Each slot of a motor's stator core must be closed toward the rotor once its coil is in. Datum: shaft axis, radii in mm.

- The core is 25 long. The slot's mouth is 1.5 wide, and the tooth tips end at radius 13.9.
- A 0.25 film already lines the slot's sides and floor and stands 2.5 out of the core at both ends. Between its faces the slot is 3.4 wide at radius 13.9 and 5.0 at 16.9; each side leans 15°.
- The coil is 80 turns of 0.4 enamelled wire, drawn in together with this part.
- A 240 V drive feeds the winding. Wire and bare steel need at least 2.5 of creepage everywhere.
- The winding may reach 140 °C and is dipped in resin.
- 24,000 a year.

The wire must not see the steel at the slot's mouth or round the edge of the liner. A flat strip would close the mouth but leave a short path at its edges, so I fold the strip into a U.

Its base lies across the tooth tips. Its two legs run 3 mm up inside the liner, so any path from wire to iron is at least the 2.5 mm asked. The part is 25 + 2 × 2.5 = 30 mm long and ends level with the liner.

The film is PET, 0.25 mm thick, as a class F laminate for the 140 °C winding. It is laser cut and folded hot over a form, so that the legs keep their 15° lean and lie flat against the liner. The folds are rounded so that the film does not crack there. The resin bonds it in place.

The part in build123d (millimetres):

```python
"""Slot wedge. A U of film that shuts the slot's mouth; its legs lap the liner from inside."""

import math
from build123d import *

SHEET = 0.5
SHEETS = 50
STACK_L = SHEET * SHEETS
SLOTS = 12
TOOTH_W = 3.4
SLOT_TOP = 13.9
SLOT_FLOOR = 19.2
LINER_T, LINER_PROUD, WEDGE_LEG = 0.25, 2.5, 3  # cuffs and laps give 2.5 of creepage to the iron


def slot_half(x, inset=0):
    """Half a slot's width at x from the axis; the teeth have parallel sides."""
    half = math.pi / SLOTS
    return x * math.tan(half) - (TOOTH_W / 2 + inset) / math.cos(half)


def mouth_fill(inset, end):
    """What lies in the liner's open side, inset from the liner and from the tooth tips."""
    with BuildSketch() as fill:
        Polygon(*[(x, side * slot_half(x, LINER_T + inset)) for x, side in ((SLOT_TOP + inset, -1), (end, -1), (end, 1), (SLOT_TOP + inset, 1))], align=None)
        fillet(fill.vertices().group_by(Axis.X)[0], 2 * LINER_T - inset)
    return fill.sketch


def wedge_outline():
    with BuildSketch() as outline:
        add(mouth_fill(0, SLOT_TOP + WEDGE_LEG))
        add(mouth_fill(LINER_T, SLOT_FLOOR), mode=Mode.SUBTRACT)
    return outline.sketch


with BuildPart() as wedge:
    extrude(wedge_outline(), amount=STACK_L / 2 + LINER_PROUD, both=True)

result = wedge.part
```
